The top of a claw crane needs a lid that hides the wiring above the showcase and lets warm air out. It covers a ceiling tray of 796 x 696 mm with rims standing 25 mm up, and should finish flush with the 800 x 700 mm cabinet. Heights count from the ceiling's underside. Four pillars, tapped M5, end at 83.8 mm; they stand 300 mm to each side of the middle, 100 and 600 mm behind the front. A light bar, 800 mm long and 16 mm high, is stuck along the front's upper edge, and its 3 mm lead enters 330 mm left of the middle at 77 mm. The front is on show. Lamps in the showcase give off about 16 W. The lid comes off for service; we build 200 a year.

The lid carries little more than itself, so 1.2 mm DC01 steel is enough: about 8 kg, laser cut, bent and powder coated.

It is a folded box, 85 mm high and open below. Its inner faces clear the ceiling's rims by 0.8 mm all round, so it slips over them and is located by them. Four 5.5 mm holes in the top take the pillar screws.

Front and back panels run the full width, and the side panels end 0.4 mm short of their inner faces. The corners therefore look closed from the front without any welding.

Warm air leaves through 21 upright slots of 36 x 5 mm in the back, out of sight. They start 34 mm up, above the ceiling's 25 mm rim, which would otherwise cover them. A 5 mm hole in the front passes the light's lead in its bush. Cut edges are chamfered by 0.3 mm, as people handle the lid.

CAD program (CadQuery, mm):

```python
"""Canopy."""

import cadquery as cq

THIN = 1.2
EDGE_BREAK = 0.3  # on cut edges that hands meet, where a piece is too large to tumble
CLEAR = {2: 2.4, 3: 3.4, 4: 4.5, 5: 5.5, 6: 6.6, 8: 9}  # clearance holes
HALF, DEPTH = 400, 700
CEILING_Z = 1820
ROOF_Z = 1905
LEAD_D = 5
TUBE_LIGHT_AT = (370, 16)
PILLARS = [(x, y) for x in (-300, 300) for y in (100, DEPTH - 100)]
CANOPY_LIGHT = (12, 16)


def channel(plane, u0, u1, height, thickness):
    """Section of a U: its back outside at v = height, its legs reaching down to 0. Inside radius: one thickness."""
    inside, outside = thickness, 2 * thickness
    return (
        plane.moveTo(u0, 0)
        .lineTo(u0, height - outside)
        .tangentArcPoint((outside, outside))
        .lineTo(u1 - outside, height)
        .tangentArcPoint((outside, -outside))
        .lineTo(u1, 0)
        .lineTo(u1 - thickness, 0)
        .lineTo(u1 - thickness, height - outside)
        .tangentArcPoint((-inside, inside))
        .lineTo(u0 + outside, height - thickness)
        .tangentArcPoint((-inside, -inside))
        .lineTo(u0 + thickness, 0)
        .close()
    )


def relief(thickness):
    """How far a flange stops short of the next flange's outer face."""
    return 2 * thickness + 1


def is_cut_edge(edge):
    """Where a sheet's two faces meet its outline and its openings. Round holes, which screws and bushes fill, are left out."""
    across_sheet = abs(edge.Length() - THIN) < 0.001
    along_bend = edge.Length() > HALF and edge.Center().z > 1
    round_hole = len(edge.Vertices()) == 1
    return not (across_sheet or along_bend or round_hole)


CANOPY_LEAD = (-TUBE_LIGHT_AT[0] + 40, ROOF_Z - CANOPY_LIGHT[1] / 2)

height, gap, seam = ROOF_Z - CEILING_Z, relief(THIN), THIN + 0.4

canopy = channel(
    cq.Workplane("XZ", origin=(0, DEPTH - gap, 0)), -HALF, HALF, height, THIN
).extrude(DEPTH - 2 * gap)
canopy = canopy.union(
    channel(
        cq.Workplane("YZ", origin=(gap - HALF, 0, 0)), 0, DEPTH, height, THIN
    ).extrude(2 * (HALF - gap))
)

for y in (0, DEPTH - THIN):  # front and back close the corners
    canopy = canopy.union(
        cq.Workplane("XY")
        .box(2 * HALF, THIN, height - gap, centered=(True, False, False))
        .translate((0, y, 0))
    )
for x in (-HALF, HALF - THIN):
    canopy = canopy.union(
        cq.Workplane("XY")
        .box(THIN, DEPTH - 2 * seam, height - gap, centered=False)
        .translate((x, seam, 0))
    )

pillar_holes = (
    cq.Workplane("XY", origin=(0, 0, height - THIN))
    .pushPoints(PILLARS)
    .circle(CLEAR[5] / 2)
    .extrude(THIN)
)
air_outlet = (
    cq.Workplane("XZ", origin=(0, DEPTH, 0))
    .pushPoints([(x, 52) for x in range(-200, 201, 20)])
    .slot2D(36, 5, 90)
    .extrude(THIN)
)
# the light bar's lead
lead_hole = (
    cq.Workplane("XZ", origin=(0, THIN, 0))
    .center(CANOPY_LEAD[0], CANOPY_LEAD[1] - CEILING_Z)
    .circle(LEAD_D / 2)
    .extrude(THIN)
)
canopy = canopy.cut(pillar_holes).cut(air_outlet).cut(lead_hole)

result = canopy.edges().filter(is_cut_edge).chamfer(EDGE_BREAK)
```
